This fixed arm holds a dispensing nozzle and guides the air actuator above it. Datum: y runs up the nozzle axis from the nozzle holder's lower end, x toward the arm, z toward the robot bracket.

- Bracket: face at z = 28.5, covering y = 62 to 122 and ending at x = 35. M4 screws at x = 29, y = 68, 92, 116, reaching 10 deep; 4 mm dowels at y = 76 and 108, 5 deep.
- Nozzle holder: 8 mm spigot on the y axis, its shoulder at y = 8.5.
- Valve: 7.5 mm barrel on the same axis from y = 12; 5 mm branch toward -x at y = 14.5.
- Actuator: bears on x = 23. Tongue 12 wide, 22 long, under 3 high, centred at y = 77.5, with 30 of travel upward and an M6 bolt. Its finger fills the room inside a line from (8.5, 29.5) to (23, 60.7).
- Load: 72 N on the branch at x = -8.5, downward and 26 degrees off the y axis toward +x.
- 200 a year, indoors.

The arm has to reach round the actuator's finger and still hold the nozzle steady. One piece milled from 6061-T6 avoids a joint within the arm.

The upper part is 12 mm thick and 37.5 wide, with a foot out to the bracket's face. Below it a crank 14 wide and about 7.8 thick passes outside the finger to a 7 mm toe. The 72 N makes about 3.4 N m at the top of the crank: 3,400 / 142 mm³ = 24 MPa, low for this alloy.

The toe's 8 mm bore takes the spigot from below and the barrel from above. A 5.2 mm cradle beside it carries the branch, so the thrust does not rest on the barrel alone.

The guide groove is 52 long: 22 of tongue plus 30 of travel, so its ends are the stops. A 6.6 mm slot behind it passes the bolt. Two dowels fix the arm's position, and three M4 clamp it.

The part in build123d (millimetres):

```python
"""Valve plate."""

from build123d import *

M2, M2_5, M3, M4, M5, M6 = (2, 0.4), (2.5, 0.45), (3, 0.5), (4, 0.7), (5, 0.8), (6, 1)  # diameter, pitch
CLEARANCE = {M2: 2.2, M2_5: 2.7, M3: 3.4, M4: 4.5, M5: 5.5, M6: 6.6}
LEG_Z = 28.5
SHORT_LEG_Y = (62, 122)
ARM_X, ARM_TOP, ARM_HALF, ARM_TOP_R = (23, 35), 146, 19, 3
ARM_SCREWS, ARM_SCREW_DEPTH = [(sum(ARM_X) / 2, y) for y in (68, 92, 116)], 13.2
ARM_DOWELS, ARM_DOWEL_D, ARM_DOWEL_L = [(sum(ARM_X) / 2, y) for y in (76, 108)], 4, 10
TOE_X, TOE_Y, TOE_HALF, TOE_CHAMFER = -7, (8.5, 15.5), 7, 2.5
CRANK_OUT, CRANK_IN, CRANK_R, BLEND_R, SHOULDER_R = (59.5, 13.2), (51.5, 7.8), 4, 10, 2  # y where it leaves the plate, x where it meets the toe
HOLDER_SPIGOT_D = 8
HOLDER_SPIGOT_L = 3.5
HOLDER_TOP = TOE_Y[0] + HOLDER_SPIGOT_L
FORK_W = 5.2
BOLT_Y, ACTUATOR_LIFT, TONGUE_W, TONGUE_L, TONGUE_H = 77.5, 30, 12, 22, 3  # guide and travel
TO_X = Rot(0, 90, 0)
TO_MINUS_Y = Rot(90, 0, 0)
HANGING = (Align.CENTER, Align.CENTER, Align.MAX)


def outline(plane, *corners):
    """A closed sketch through the corners (x, y), or (x, y, radius) where one is rounded."""
    with BuildSketch() as sketch:
        Polygon(*(corner[:2] for corner in corners), align=None)
        for x, y, radius in (corner for corner in corners if len(corner) == 3):
            fillet(sketch.vertices().sort_by_distance((x, y, 0))[0], radius)
    return plane * sketch.sketch


def tap_drill(thread):
    return round((thread[0] - thread[1]) * 20) / 20


def drilled_depth(thread, depth):
    return depth + 2 * thread[1]


def hole(diameter, depth):
    Cylinder(diameter / 2, depth, align=HANGING, mode=Mode.SUBTRACT)


def tapped(thread, depth):
    hole(thread[0], depth)
    hole(tap_drill(thread), drilled_depth(thread, depth))


(inner, outer), (low, high) = ARM_X, SHORT_LEG_Y
with BuildPart() as plate:
    extrude(outline(Plane.XY, (TOE_X, TOE_Y[0]), (CRANK_OUT[1], TOE_Y[0], CRANK_R), (outer, CRANK_OUT[0]), (outer, ARM_TOP), (inner, ARM_TOP), (inner, CRANK_IN[0]),
                    (CRANK_IN[1], TOE_Y[1], CRANK_R), (TOE_X, TOE_Y[1])), LEG_Z, both=True)
    # Seen along x: a narrow crank, a wide plate, and a foot that reaches the robot bracket.
    extrude(outline(Plane.YZ, (0, -TOE_HALF), (low, -TOE_HALF, BLEND_R), (low, -ARM_HALF, SHOULDER_R), (ARM_TOP, -ARM_HALF, ARM_TOP_R), (ARM_TOP, LEG_Z - BLEND_R, ARM_TOP_R),
                    (high + BLEND_R, LEG_Z - BLEND_R), (high + BLEND_R, LEG_Z), (low, LEG_Z), (low, TOE_HALF, BLEND_R), (0, TOE_HALF)), outer, both=True, mode=Mode.INTERSECT)
    with Locations(Pos(outer, high + BLEND_R, LEG_Z) * TO_X):
        hole(2 * BLEND_R, outer - inner)
    chamfer(plate.edges().filter_by(Axis.Y).group_by(Axis.X)[0], TOE_CHAMFER)
    for length, width, depth in ((TONGUE_L - TONGUE_W, TONGUE_W, TONGUE_H), (0, CLEARANCE[M6], outer - inner)):  # guide groove, bolt slot
        with BuildSketch(Plane.YZ.offset(inner)), Locations((BOLT_Y + ACTUATOR_LIFT / 2, 0)):
            SlotCenterToCenter(ACTUATOR_LIFT + length, width)
        extrude(amount=depth, mode=Mode.SUBTRACT)
    with Locations(Pos(0, TOE_Y[0]) * TO_MINUS_Y):
        hole(HOLDER_SPIGOT_D, TOE_Y[1] - TOE_Y[0])
    with BuildSketch(Plane.YZ), Locations((HOLDER_TOP + FORK_W, 0)):  # cradle for the valve's branch
        SlotCenterToCenter(FORK_W, FORK_W)
    extrude(amount=TOE_X, mode=Mode.SUBTRACT)
    with Locations(*((x, y, LEG_Z) for x, y in ARM_SCREWS)):
        tapped(M4, ARM_SCREW_DEPTH)
    with Locations(*((x, y, LEG_Z) for x, y in ARM_DOWELS)):
        hole(ARM_DOWEL_D, ARM_DOWEL_L / 2)

result = plate.part
```
